- Holds the two crush tubes that end a robot's base rotation, one for each direction.
- Datum: centre of its seat, a flat iron pad 132 mm across with a 56 mm pilot bore 12.5 mm deep. The iron is 64 mm thick and may be tapped.
- Tubes: 50 mm outside, 70 mm long, lying back to back along the direction of travel, 54 mm above the seat. They fold over 48 mm of stroke and swell to less than 68 mm.
- A lug on the turning part strikes a tube's free end. Its underside passes 24 mm above the seat. It swings about the robot's axis, 380 mm from the seat's centre, and its face is square to the tube at 26 mm of stroke.
- Room: 92 mm toward the robot's axis, 69 mm away from it, 112 mm high.
- Load: 200 kN along either tube, rarely.
- Chips and dust; tubes are changed in place.
- 200 a year.

The load tips the block: 200 kN at 54 mm over a foot of 64 mm radius asks for 169 kN of clamping. Two M20 screws of class 12.9 give about twice that. They stand 98 mm apart, across the line of the blow, and a 56 mm spigot centres the block.

I turn it from 42CrMo4 bar, 128 mm across and 84 mm high, then mill both sides away to an upright 48 mm thick. The foot left beside it is 18 mm high, so the lug passes 6 mm above it.

Each side has a round room of 68 mm, 14 mm deep, for the folds, and in its floor a seat of 50.4 mm, 4 mm deep, for the tube. So shallow a seat can't hold the tube by itself, so the tube is glued in. A web of 12 mm remains between the tubes. After full stroke the lug is still 4 mm from the upright on the tube's axis. By then it has swung 3.3 degrees past square, which leaves 0.6 mm at the upright's outer corner.

Slots open the fold rooms to the top and the counterbores to the rim, which avoids knife edges.

The part in CadQuery (millimetres):

```python
"""Stop block."""

import cadquery as cq

LEAD_IN = 1
SLIP = 0.04
SCREW_CLEAR = 22  # M20
SCREW_SINK = (34, 20)  # room for the screw's head: diameter, depth

BLOCK_D = 128
BLOCK_H = 84
BLOCK_SPIGOT = (56, 12)
BLOCK_SPOTS = [(49, 0), (-49, 0)]
CRUSH_D = 50
CRUSH_Z = 54
BLOCK_T, BLOCK_TOE, BLOCK_WEB, CRUSH_SEAT, FOLD_D = 48, 18, 12, 4, 68  # the upright, the foot beside it, the web between the tubes; their seats; the room for their folds
BLOCK_SLOT_L, FOLD_MOUTH_W = 30, 44

# The round block and its spigot
spigot = (
    cq.Workplane("XY")
    .circle((BLOCK_SPIGOT[0] - SLIP) / 2)
    .extrude(-BLOCK_SPIGOT[1])
    .faces("<Z")
    .chamfer(LEAD_IN)
)
block = (
    cq.Workplane("XY")
    .circle(BLOCK_D / 2)
    .extrude(BLOCK_H)
    .edges("%CIRCLE")
    .chamfer(LEAD_IN)
    .union(spigot)
)

# The upright, with a foot on either side
sides = (
    cq.Workplane("XY", origin=(0, 0, BLOCK_TOE))
    .pushPoints([(0, y * (BLOCK_T + BLOCK_D) / 2) for y in (1, -1)])
    .rect(BLOCK_D, BLOCK_D)
    .extrude(BLOCK_H)
)
block = block.cut(sides)

# Room for a tube's folds, with the tube's seat at its bottom and a mouth at the top
seat_r = (CRUSH_D + 0.4) / 2
seat_y = BLOCK_WEB / 2
room_y = seat_y + CRUSH_SEAT
room = (
    cq.Workplane("XY", origin=(0, 0, CRUSH_Z))
    .polyline([
        (0, seat_y),
        (seat_r, seat_y),
        (seat_r, room_y - LEAD_IN),
        (seat_r + LEAD_IN, room_y),
        (FOLD_D / 2, room_y),
        (FOLD_D / 2, BLOCK_T / 2),
        (0, BLOCK_T / 2),
    ])
    .close()
    .revolve(360, (0, 0, 0), (0, 1, 0))
)
mouth = cq.Workplane("XY", origin=(0, room_y, CRUSH_Z)).box(
    FOLD_MOUTH_W, BLOCK_T / 2 - room_y, FOLD_D / 2, centered=(True, False, False)
)
for tool in (room, mouth):
    block = block.cut(tool).cut(tool.mirror("XZ"))

# Screw holes, their counterbores open to the outside
screw_slots = (
    cq.Workplane("XY", origin=(0, 0, BLOCK_H))
    .pushPoints([(x + BLOCK_SLOT_L / 2 * (1 if x > 0 else -1), y) for x, y in BLOCK_SPOTS])
    .slot2D(BLOCK_SLOT_L + SCREW_SINK[0], SCREW_SINK[0])
    .extrude(-SCREW_SINK[1])
)
screw_holes = (
    cq.Workplane("XY", origin=(0, 0, -1))
    .pushPoints(BLOCK_SPOTS)
    .circle(SCREW_CLEAR / 2)
    .extrude(BLOCK_H + 2)
)
block = block.cut(screw_slots).cut(screw_holes)

result = block
```
